Each float of a seafloor crawler is a thin metal box, 160 × 258 mm inside with 3 mm corner radii, and free to a height of 159 mm under its lid. Two of these buoyant pieces line its long sides and must each displace at least 8 N of sea water at 10 m depth, while a channel at least 100 mm wide stays open between them, because the middle has to flood to keep enough weight on the tracks. They are fitted from above before the lid goes on, and sixteen are needed a year.

A plain slab is enough here. It is sawn from a board of rigid closed-cell foam: closed cells keep water out, and a rigid grade is needed to keep its volume at 1 bar.

The slab is 21 mm thick, 257.9 mm long and 159 mm high. That is 0.86 litres, which displaces 0.86 × 1.025 × 9.81 = 8.7 N. Two of them leave 160 − 42 = 118 mm open between them for the flood water.

The length is 0.1 mm under the box, so the slab slides in from above but cannot shift. Its height fills the space up to the lid. The upright edges are rounded to 4 mm, a little more than the box's inner corners, so the slab lies flat against the wall, where it can be bonded over its whole face.

The part in build123d (millimetres):

```python
"""Float side foam."""

from build123d import *

BODY_H = 410
FRAME_Z, FRAME_H = 140, 225
DECK_Z, TOP_Z = FRAME_Z + FRAME_H, FRAME_Z + BODY_H
FLOAT_W, FLOAT_L, SKIN = 162, 260, 1
FLOAT_R = 4
LID_H = 26
LID_Z = TOP_Z - DECK_Z - LID_H
FOAM_T, FOAM_PLAY = 21, 0.05  # foam lines the skin and the middle floods: 85 N of lift in all leaves 175 N on the tracks
FOAM_X, FOAM_Y = (size / 2 - SKIN - FOAM_PLAY - FOAM_T / 2 for size in (FLOAT_W, FLOAT_L))
FOAM_SLABS = {"Float side foam": (FOAM_T, 2 * FOAM_Y + FOAM_T), "Float end foam": (2 * FOAM_X - FOAM_T - 2 * FOAM_PLAY, FOAM_T)}
name = "Float side foam"

with BuildPart() as part:
    with BuildSketch():
        RectangleRounded(*FOAM_SLABS[name], FLOAT_R)
    extrude(amount=LID_Z)

result = part.part
```
